Two short shafts in a robot's wrist each join a belt pulley to a gear or reducer input on the same axis; 1,000 a year. From the wrist centre outward, the inner hub has a bore from 9 to 18 mm and the pulley one from 38 to 46 mm, both 8.04 mm with a flat 3.02 mm off the axis, and each bore ends in a floor with a 3.4 mm hole. Between the hubs run one or two ball bearings of 8 mm bore whose inner rings turn with the shaft, and where there are two, the hubs must clamp them, with a 10 mm spacer between them and a 0.5 mm shim at the gear, whose bore ends at 17.5 mm; torque peaks at 0.95 N m and speed at 6,000 rpm.

A plain 8 mm bar does this, with a flat at each end and no shoulder, so bearings and hubs slide on from either side. I turn it from 42CrMo4 and grind it to 8.006 mm, which makes the inner rings slightly tight, as rings that turn with the shaft should be.

The flats start where the hubs or the shim do. At peak torque the edge of the shorter one, 7.7 mm long, presses with about 53 MPa, and the section over the end thread sees about 15 MPa in shear.

Each end has an M3 thread, 7 mm deep, for a screw through the hub's floor. The shaft is 36.4 mm long, 0.3 mm short of both floors. Where there are two bearings, the screws therefore pull the hubs against them and not against the shaft's ends.

CAD program (build123d, mm):

```python
"""Cross shaft."""

from types import SimpleNamespace as Sizes
from build123d import *

X = Vector(1, 0, 0)
Y = Vector(0, 1, 0)
Z = Vector(0, 0, 1)
UP = (Align.CENTER, Align.CENTER, Align.MIN)
PITCH = {3: 0.5, 4: 0.7, 5: 0.8, 6: 1, 8: 1.25, 10: 1.5, 12: 1.75, 16: 2}
BEARINGS = {"688": (8, 16, 5), "628": (8, 24, 8), "6002": (15, 32, 9), "6805": (25, 37, 7), "6813": (65, 85, 10), "6814": (70, 90, 10)}
RING_GRIP = 0.006
BEVEL = Sizes(module=1, teeth=20, toe=7, web=9, back=18, hub=16, shim=0.5)  # mitre gear on one of the shafts: web is the floor of its bore, back the outer face of its shim
PULLEY = Sizes(teeth=24, length=12.5, middle=6.5, web=8, head=10)
SHAFT_FLAT = 3  # from the axis of an 8 mm shaft to its flat
PLATE_T = 3
FORK = Sizes(gap=30, floor=35, wall=16, face=45, crotch=84, corner=8.5, cap=55, cover_end=296, web_y=455, web_back=464, web_d=55, throat=34)


def facing(at, way, across=None):
    """The plane at a point that looks along way."""
    way = Vector(way).normalized()
    across = Vector(across) if across is not None else Y if abs(way.X) > 0.9 else X
    return Plane(Vector(at), x_dir=across - way * across.dot(way), z_dir=way)


def aim(at, way, across=None):
    return Location(facing(at, way, across))


def rod(at, way, d, length, mode=Mode.ADD):
    with Locations(*[aim(p, way) for p in (at if isinstance(at, list) else [at])]):
        Cylinder(d / 2, length, align=UP, mode=mode)


def drill(at, way, d, depth):
    rod(at, way, d, depth, Mode.SUBTRACT)


def tap(at, way, m, depth, pitch=None):
    """A blind thread, with its drilled hole three pitches deeper."""
    pitch = pitch or PITCH[m]
    drill(at, way, m, depth)
    drill(at, way, m - pitch, depth + 3 * pitch)


def block(x, y, z, mode=Mode.ADD):
    with Locations((sum(x) / 2, sum(y) / 2, sum(z) / 2)):
        Box(abs(x[1] - x[0]), abs(y[1] - y[0]), abs(z[1] - z[0]), mode=mode)


def shaft_flat(z0, z1):
    block((SHAFT_FLAT, 5), (-5, 5), (z0, z1), Mode.SUBTRACT)


PULLEY_X = FORK.floor + PLATE_T
CROSS_SHAFT_ENDS, CROSS_SHAFT_D = (BEVEL.web + 0.3, PULLEY_X + PULLEY.web - 0.3), BEARINGS["688"][0] + RING_GRIP

low, high = CROSS_SHAFT_ENDS
with BuildPart() as shaft:
    rod(Z * low, Z, CROSS_SHAFT_D, high - low)
    chamfer(shaft.edges().filter_by(GeomType.CIRCLE), 0.3)
    shaft_flat(low, BEVEL.back)
    shaft_flat(PULLEY_X, high)
    tap(Z * low, Z, 3, 7)
    tap(Z * high, -Z, 3, 7)

result = shaft.part
```
